A gutter robot and its hand-held remote each show a status lamp through a 4 mm round hole, and one small light guide should serve both places. Measured from the inner face of the wall outward, the robot's wall is 2.3 mm thick and the remote's 3.2 mm. The lamp sits on a circuit board about 7 mm behind that inner face. In the remote, the guide may spread to 7 mm across behind the wall. Water and thumbs press on it from outside, rain and hose water must not get past it, and we need 80,000 a year.

One shape has to suit two wall thicknesses, so I locate it from the inside, where both walls give a flat seat. A flange 5.6 mm across and 1.2 thick lies against the inner face and is glued there. The glue makes the seal, and pressure from outside has to pull the whole ring off.

The stem is 3.9 mm in the 4 mm hole and 2.5 mm long. It stands about 0.2 mm proud of the thinner wall and 0.7 mm below the surface of the thicker one, so neither catches a finger. Its outer edge has a 0.6 mm radius.

I mould it in clear polycarbonate, which takes knocks. The gate is on the flange's edge, where its mark is hidden and out of the light's path.

CAD program (build123d, mm):

```python
"""Lens. A light pipe; its flange lies under z = 0 and is glued to the wall."""

import math
from build123d import *

LENS_D = 4


def inset_corners(corners, inset):
    """Corners (u, v, radius) of an outline, moved inward."""
    points = [Vector(c[0], c[1]) for c in corners]
    hand = math.copysign(1, sum(a.cross(b).Z for a, b in zip(points, points[1:] + points[:1])))
    moved = []
    for k, corner in enumerate(corners):
        before, after = (points[k] - points[k - 1]).normalized(), (points[(k + 1) % len(points)] - points[k]).normalized()
        point = points[k] + Vector(0, 0, hand).cross(before + after) * (inset / (1 + before.dot(after)))
        radius = corner[2] if len(corner) > 2 else 0
        moved.append((point.X, point.Y, radius and max(radius - inset * math.copysign(1, hand * before.cross(after).Z), 0.2)))
    return moved


def outline(corners, inset=0):
    """A closed wire of lines and arcs through corners (u, v) or (u, v, radius)."""
    corners = inset_corners(corners, inset)
    points, ends, arcs = [Vector(u, v) for u, v, _ in corners], [], []
    for k, (_, _, radius) in enumerate(corners):
        back, on = (points[k - 1] - points[k]).normalized(), (points[(k + 1) % len(points)] - points[k]).normalized()
        half = math.acos(back.dot(on)) / 2
        ends.append([points[k] + way * (radius / math.tan(half)) for way in (back, on)])
        arcs.append([Edge.make_three_point_arc(ends[k][0], points[k] + (back + on).normalized() * (radius / math.sin(half) - radius), ends[k][1])] if radius else [])
    lines = [[Edge.make_line(a[1], b[0])] if (a[1] - b[0]).length > 1e-6 else [] for a, b in zip(ends, ends[1:] + ends[:1])]
    return Wire([edge for arc, line in zip(arcs, lines) for edge in arc + line])


class Turned(BasePartObject):
    """A profile of corners (r, z) or (r, z, radius), revolved about z."""

    def __init__(self, *corners, mode=Mode.ADD):
        super().__init__(Solid.revolve(Plane.XZ * Face(outline(corners)), 360, Axis.Z), mode=mode)


with BuildPart() as lens:
    Turned((0, -1.2), (LENS_D / 2 + 0.8, -1.2), (LENS_D / 2 + 0.8, 0), (LENS_D / 2 - 0.05, 0), (LENS_D / 2 - 0.05, 2.5, 0.6), (0, 2.5))

result = lens.part
```
